Please design the right wall of the robot's sealed hull, welded to 5052 sheets. x is forward, z up from the ground.

The 4 mm floor sheet's outside faces are at x -440, x 470 and z 90, with 10 mm outside bends. The top frame's underside is at z 316, folds at x 285 (inside radius 12) and falls 30° to (470, 209).

M8 screws hold the bogie at z 113, x -278/-250/-190/-122/-65/68; z 110, x 190/219; and (-305,146), (-122,146), (68,146), (246,170). Others: bracket x 92/132, z 268/296; cam (-250,205); guard (146,146), (160,188).

A shaft housing with a 59.94 mm spigot sits at (-100,240), four M8 on a 90 circle at 45°. Its shaft also runs in the opposite wall. The track drive's 39 mm sleeve turns at (372,137), M8 at ±32 both ways, 160 N·m peak. Twenty a year.

The wall must weld to 5052 sheet, so it is 5052 as well, laser-cut flat from 6 mm. Its outline follows the outside of the floor sheet and the underside of the frame, with 10 mm lower corners and a 12 mm knee, so every seam along it is an open edge that a torch can reach.

All 27 screw holes are 9 mm, plain clearance for M8, and come from the same laser cut. The drive's peak puts 160 / (4 × 0.04525) = 884 N on each of its four screws. Even if the screws bore on the holes, that is 884 / (8 × 6) = 18 MPa.

The sleeve passes through a 46 mm hole, 3.5 mm clear all round. The shaft housing's spigot locates in a 60 mm seat. Welding pulls the walls out of line, so this seat is finished after welding, bored in line with the opposite one. A hole cut at 60 mm would leave nothing to bore, so the laser cuts it at 56 mm, for 2 mm of stock all round.

The part in FreeCAD (millimetres):

```python
"""Right side, drawn flat: x is forward, y is the height above the ground, and z runs from the inner face, at 0, to the outer one."""

import FreeCAD as App
import Part
from FreeCAD import Vector
from math import cos, radians, sin

SIDE_T = 6
TUB_T = 4
TUB_R = 6
TAIL_X, NOSE_X, FLOOR_Z, RIM_Z, NOSE_Z, NOSE_SLOPE = -440, 470, 90, 316, 209, 30
SLOPE_LENGTH = (RIM_Z - NOSE_Z) / sin(radians(NOSE_SLOPE))
KNEE_X, KNEE_R = NOSE_X - SLOPE_LENGTH * cos(radians(NOSE_SLOPE)), 12
BELT_T = 8
CLEAT_H = 12
TREAD = BELT_T + CLEAT_H
SPROCKET_AT = (372, 137)
WHEEL_R = 81
FRONT_WHEEL_AT, REAR_WHEEL_AT, DRUM_AT = (246, WHEEL_R + TREAD), (-305, WHEEL_R + TREAD), (112, 360)
BOGIE_EARS = [(REAR_WHEEL_AT[0], 146), (-122, 146), (68, 146), (FRONT_WHEEL_AT[0], 170)]  # the wheels' loads prise the plate about these
BOGIE_SCREWS = [(x, 113) for x in (-278, -250, -190, -122, -65, 68)] + [(x, 110) for x in (190, 219)] + BOGIE_EARS
BRACKET_SCREWS = [(DRUM_AT[0] + x, z) for x in (-20, 20) for z in (268, 296)]
GUARD_PILLARS = [(146, 146), (160, 188)]  # under the track's upper run, even at its lowest
DRIVE_SCREWS = [(x, z) for x in (-32, 32) for z in (-32, 32)]
PIVOT_AT = (-100, 240)
CAM_CIRCLE = 90
CAM_ANCHOR = (-150, -35)
SHAFT_SPIGOT = 60
SEAT_STOCK = 2  # left all round by the laser; the seat is bored to the spigot's size after welding
CLEAR = {3: 3.4, 4: 4.5, 5: 5.5, 6: 6.6, 8: 9, 10: 11}


def polar(r, angle, about=(0, 0)):
    return about[0] + r * cos(radians(angle)), about[1] + r * sin(radians(angle))


def circle_of(d, count, start=0, about=(0, 0)):
    return [polar(d / 2, start + 360 * k / count, about) for k in range(count)]


def moved(points, by):
    return [(x + by[0], y + by[1]) for x, y in points]


def plate(points, thickness):
    """A polygon, extruded upwards; a third number rounds that corner."""
    corners = [Vector(p[0], p[1], 0) for p in points]
    solid = Part.Face(Part.makePolygon(corners + corners[:1])).extrude(Vector(0, 0, thickness))
    for x, y, r in (p for p in points if len(p) > 2):
        middle = Vector(x, y, thickness / 2)
        solid = solid.makeFillet(r, [e for e in solid.Edges if e.CenterOfMass.distanceToPoint(middle) < 0.001])
    return solid


def drill(part, points, d):
    """Holes right through the side."""
    return part.cut([Part.makeCylinder(d / 2, SIDE_T + 2, Vector(x, y, -1)) for x, y in points])


CAM_SCREWS = circle_of(CAM_CIRCLE, 4, 45, PIVOT_AT)
SIDE_SCREWS = BOGIE_SCREWS + BRACKET_SCREWS + moved([CAM_ANCHOR], PIVOT_AT)


def make_hull_side():
    bend = TUB_R + TUB_T
    part = plate([(TAIL_X, FLOOR_Z, bend), (NOSE_X, FLOOR_Z, bend), (NOSE_X, NOSE_Z), (KNEE_X, RIM_Z, KNEE_R), (TAIL_X, RIM_Z)], SIDE_T)
    screws = SIDE_SCREWS + GUARD_PILLARS + CAM_SCREWS + moved(DRIVE_SCREWS, SPROCKET_AT)
    part = drill(part, screws, CLEAR[8])
    part = drill(part, [SPROCKET_AT], 46)
    return drill(part, [PIVOT_AT], SHAFT_SPIGOT - 2 * SEAT_STOCK)


result = make_hull_side()
Part.show(result)
```
